Under the bumper of a round floor robot goes a lower edge that also guides the bumper as it moves 4 mm straight back. Datum: robot's centre, floor z = 0, angles from the nose.

- Bumper above: underside at z 28, outer radius 170, ending at about ±78°. It has pilots for 2.2 mm screws at radius 164.4, ±31.5° and ±68°.
- Chassis behind: radius 145 below z 20.3, and a ledge of radius 156 above that.
- Two guide pins, 4.8 mm across, hang from the ledge at radius 153.4, ±55°. Washers 9 mm across close their ends at z 17.8.
- Two switch levers at ±20° end at radius 165.5, z 25 to 29. They must be pressed within the stroke.

Stay at least 15 mm above the floor to clear sills. It meets furniture at 0.3 m/s. 150,000 a year.

The strip has to close the bumper's underside, run on the pins and work the switches. One ABS ring segment does all three, moulded with its underside in the cavity.

Its section is an L about 2 mm thick. The outer wall continues the bumper and curves in to a flat lip at z 18 to 20. The lip reaches inward to radius 149, which leaves room for the 4 mm stroke ahead of the chassis. It runs between ledge and washers with 0.5 mm of play in all.

Each pin has a slot 5.5 mm wide and 8.9 mm long, parallel to the travel. That gives 4.1 mm of movement and little sideways play. The wall's inside stands a little over 1 mm ahead of the switch levers, so they are reached early in the stroke.

Four pillars of 7 mm carry the screws from below. The heads are sunk, so nothing catches on a sill.

The model, in CadQuery:

```python
"""Bumper strip."""

import math
import cadquery as cq

DRAFT = 0.5
WALL = 3
COVE = WALL / 2
SMALL = 2.2  # thread-forming screws
CLEAR = {SMALL: 2.5}


def sin(a):
    return math.sin(math.radians(a))


def cos(a):
    return math.cos(math.radians(a))


def tan(a):
    return math.tan(math.radians(a))


def both(*points):
    """Each point and its mirror image across x = 0."""
    return [(side * p[0], *p[1:]) for p in points for side in (1, -1)]


def bearing(r, a):
    """The place at radius r, a degrees to the left of the robot's nose."""
    return r * sin(a), -r * cos(a)


STRIP_Z = 18
BUMPER_Z = 28
EDGE_Z = 86.5
SEAM_Y = -9
SEAM_LEAN = 23
BUMPER_TRAVEL = 4
BUMPER_SCREWS = both(bearing(164.4, 31.5), bearing(164.4, 68))
GUIDE_PINS = both(bearing(153.4, 55))


def level(z):
    return cq.Workplane("XY", origin=(0, 0, z))


def ahead_of_seam():
    y = lambda z: SEAM_Y - (EDGE_Z - z) * tan(SEAM_LEAN)
    return (
        cq.Workplane("YZ")
        .polyline([(-200, 5), (y(5), 5), (y(100), 100), (-200, 100)])
        .close()
        .extrude(200, both=True)
    )


strip = (
    cq.Workplane("XZ")
    .polyline([
        (169.2, BUMPER_Z),
        (168.6, STRIP_Z + 3),
        (164, STRIP_Z),
        (149, STRIP_Z),
        (149, STRIP_Z + 2),
        (163.4, STRIP_Z + 2),
        (166.6, STRIP_Z + 4),
        (167, BUMPER_Z),
    ])
    .close()
    .revolve(360, (0, 0, 0), (0, 1, 0))
)
strip = strip.edges("%CIRCLE").filter(lambda e: round(e.radius(), 3) in (163.4, 168.6)).fillet(3)
strip = strip.edges("%CIRCLE").filter(lambda e: round(e.radius(), 3) == 166.6).fillet(COVE)
strip = strip.intersect(ahead_of_seam())

bosses = level(STRIP_Z + 1.5).pushPoints(BUMPER_SCREWS).circle(7 / 2).extrude(BUMPER_Z - STRIP_Z - 1.5, taper=DRAFT)
head_pockets = level(STRIP_Z).pushPoints(BUMPER_SCREWS).circle(4.6 / 2).extrude(BUMPER_Z - 2 - STRIP_Z, taper=DRAFT)
screw_holes = level(STRIP_Z).pushPoints(BUMPER_SCREWS).circle(CLEAR[SMALL] / 2).extrude(BUMPER_Z - STRIP_Z)
pin_slots = (
    level(STRIP_Z)
    .pushPoints([(x, y - BUMPER_TRAVEL / 2) for x, y in GUIDE_PINS])
    .slot2D(5.2 + BUMPER_TRAVEL - 0.3, 5.5, 90)
    .extrude(3)
)

result = strip.union(bosses).cut(head_pockets).cut(screw_holes).cut(pin_slots)
```
